Between the coil and the steel of a 200 V servo motor's stator, each side of each tooth needs insulation that also parts the coil from its neighbour of another phase; that makes 480,000 pieces a year. Taking the tooth's centreline and the motor axis as datum, the tooth is 5.8 mm wide from the back of its shoe at 18.8 mm to the yoke at 32.7 mm, the slot's middle lies at 15°, its corners have 0.55 mm radii, its mouth is 2 mm wide and the core is 60 mm long, with end caps that carry on the tooth's width for 2.2 mm. The tooth is wound in the open with 0.94 mm wire before the ring is closed, and resin is poured in afterwards.

Copper needs every bit of the slot, so I use PET film only 0.2 mm thick, cut on a steel-rule die and creased hot. It is 64 mm long and stands 2 mm out at each end, where it laps the end caps and gives the wire a path of 2 mm to the steel.

The section follows the yoke, the tooth's flank and the underside of the shoe. There it runs on across half the slot mouth and turns back down the slot's middle as a flap. The flap is held open while the tooth is wound, and springs back over the coil. When the ring closes, two flaps lie 0.06 mm apart; together they shut the mouth and part the phases, so no separate wedge or phase strip is needed. The creases match the slot's 0.55 mm corners.

The part in CadQuery (millimetres):

```python
"""Slot liner. The flap is held open for winding, and springs back over the coil."""

import math
import cadquery as cq

TEETH = 12
STACK_L = 60
TOOTH_W = 5.8
SHOE_BACK = 18.8
YOKE_FLAT = 32.7
SLOT_R = 0.55
TOOTH_ANGLE = 360 / TEETH
LINER_T, LINER_TIP, LINER_OVER, FLAP_END, FLAP_GAP = 0.2, 0.3, 2, 30.5, 0.06  # the liner laps both end insulators; its flap shuts the slot and parts the phases


def slope(length, angle):
    return length * math.tan(math.radians(angle))


def liner_corners(out):
    """The film on one side of the tooth along x, at a distance out from its middle: the flap down the middle of the slot, then under the shoe, along the flank and along the yoke."""
    middle, half = YOKE_FLAT - LINER_T / 2, TOOTH_ANGLE / 2
    shoe, yoke, flank = SHOE_BACK + LINER_T / 2 - out, middle + out, (TOOTH_W + LINER_T) / 2 - out
    aside = ((FLAP_GAP + LINER_T) / 2 - out) / math.cos(math.radians(half))
    flap = FLAP_END - out * math.sin(math.radians(half))
    return [(flap, slope(flap, half) - aside), (shoe, slope(shoe, half) - aside), (shoe, flank), (yoke, flank), (yoke, slope(middle, half) - LINER_TIP)]


def round_bends(body, corners, radius):
    """Rounds the upright edges at the three bends of one face of the film."""
    edges = [
        body.edges(cq.selectors.NearestToPointSelector((x, y, STACK_L / 2))).val()
        for x, y in corners[1:-1]
    ]
    return body.newObject(edges).fillet(radius)


outer, inner = liner_corners(LINER_T / 2), liner_corners(-LINER_T / 2)

liner = (
    cq.Workplane("XY")
    .workplane(offset=-LINER_OVER)
    .polyline(outer + inner[::-1])
    .close()
    .extrude(STACK_L + 2 * LINER_OVER)
)
liner = round_bends(liner, inner, SLOT_R - LINER_T)
liner = round_bends(liner, outer, SLOT_R)

result = liner
```
